Thumb, index and middle finger of a prosthetic hand have aluminium cores that end in a flat tang, 4 mm thick and 5 mm wide. Over each goes a silicone skin. Between the two we want something soft, so that the metal doesn't cut the skin from inside and the grip has some give.

Measure from the tang's end. The pocket in the skin is about 10.6 mm across where the tang lies, and closes to a round tip 5.7 mm beyond the tang. At least 8 mm of the tang is free to hold on to.

The thumb's takes the most, 65 N, square to the tang's 4 mm side. It must stay on without glue, as it is changed with the skin. Grease from the gears may reach it. One shape for all three, please: 450 a year.

Grease rules out natural rubber, so I choose NBR. It is pressed in a simple cavity, over a blade that forms the slot.

The pad is a round cap, about 9 mm in diameter and 12.3 mm long, with a blunt nose that follows the pocket. Its nose reaches 4.3 mm past the tang's end and stays clear of the skin's tip. Being round outside, it suits all three digits and either side.

The slot is 8 mm deep and 3.8 x 4.8 mm, which is 0.2 mm less than the tang each way. The rubber is stretched on and holds by its own grip, and it pulls off when the skin is changed.

On the gripping side 2.1 mm of rubber covers the middle of the metal. As the nose draws in, this falls to 1.7 mm at the tang's end, and to about 1 mm over the slot's corners there. On this side 65 N spreads over 4 x 8 mm of tang, about 2 MPa.

CAD program (build123d, mm):

```python
"""Tip pad. Z runs along the tang toward the fingertip, and the tang's end lies at z = 2."""

from build123d import *

FINGER_THICK = 4
PAD_D = 9
PAD_BACK = 6
PAD_NOSE = 6.3
TANG = 5
TANG_END = 2


def slab(face, z0, z1, mode=Mode.ADD, on=Plane.XY):
    extrude(on.location * Pos(0, 0, z0) * face, z1 - z0, dir=on.z_dir, mode=mode)


TANG_SLOT = (FINGER_THICK - 0.2, TANG - 0.2)

with BuildPart() as pad:
    with BuildSketch(Plane.XZ):
        with BuildLine():
            Polyline((0, PAD_NOSE), (0, -PAD_BACK), (PAD_D / 2 + 0.1, -PAD_BACK), (PAD_D / 2, 0))
            Bezier((PAD_D / 2, 0), (PAD_D / 2, PAD_NOSE * 0.4), (PAD_D * 0.24, PAD_NOSE), (0, PAD_NOSE))
        make_face()
    revolve()
    slab(Face.make_rect(*TANG_SLOT), -PAD_BACK, TANG_END, Mode.SUBTRACT)

result = pad.part
```
